Please seal the large screw cap under a drone's spray tank. If it drips, pesticide lands on the operator's boots.

All diameters share the neck's axis:
- Tank neck: plastic, flat end face from 72 to 85 mm.
- Cap: plastic, flat inside, with a round wall 86 mm in diameter. It turns on a 5 mm pitch thread and is closed by hand.
- A strainer's flange, 2.7 mm thick and 78.3 mm across, lies loose between neck and cap and must not be clamped hard.

The liquid is pesticide mixed with water, at no more than 0.02 bar. The cap comes off for cleaning, so the seal is used again and again. One per aircraft, 1,000 a year.

With 0.02 bar to hold, an easy squeeze matters more than pressure. A flat ring will do, cut from EPDM sheet on a steel-rule die: cheap tooling, and a rubber that stands water-based sprays. I choose a soft grade, 40 Shore A.

The outside is 86 mm, so the cap's wall centres the ring and keeps it in place when the cap is off. The inside is 79.6 mm, which clears the strainer's flange by 0.65 mm all round. On the neck's end face that leaves a sealing band 2.7 mm wide.

The sheet is 4 mm thick and is squeezed by 0.7 mm. The gap is then 3.3 mm, so the 2.7 mm flange keeps 0.6 mm of freedom. The squeeze also takes up some unevenness in the moulded neck.

The force is about 1.6 MPa x 0.175 x 700 mm² = 200 N. On this thread a hand manages that, at roughly a seventh of a turn after first contact.

The model, in OpenSCAD:

```openscad
// Sump gasket.

$fn = 180;

SUMP_D = 90;
RIDGE_H = 2.5;
CAP_PLAY = 0.5;  // a neck that is 1% over or under its size still turns, and holds by 1.5 mm
GASKET_T = 4;
GASKET_W = 3.2;
eps = 0.01;

module make_ring(outside, bore, height) {
    difference() {
        cylinder(d = outside, h = height);
        translate([0, 0, -eps])
            cylinder(d = bore, h = height + 2 * eps);
    }
}

neck = SUMP_D;

outside = neck + 2 * (CAP_PLAY - RIDGE_H);

make_ring(outside, outside - 2 * GASKET_W, GASKET_T);
```
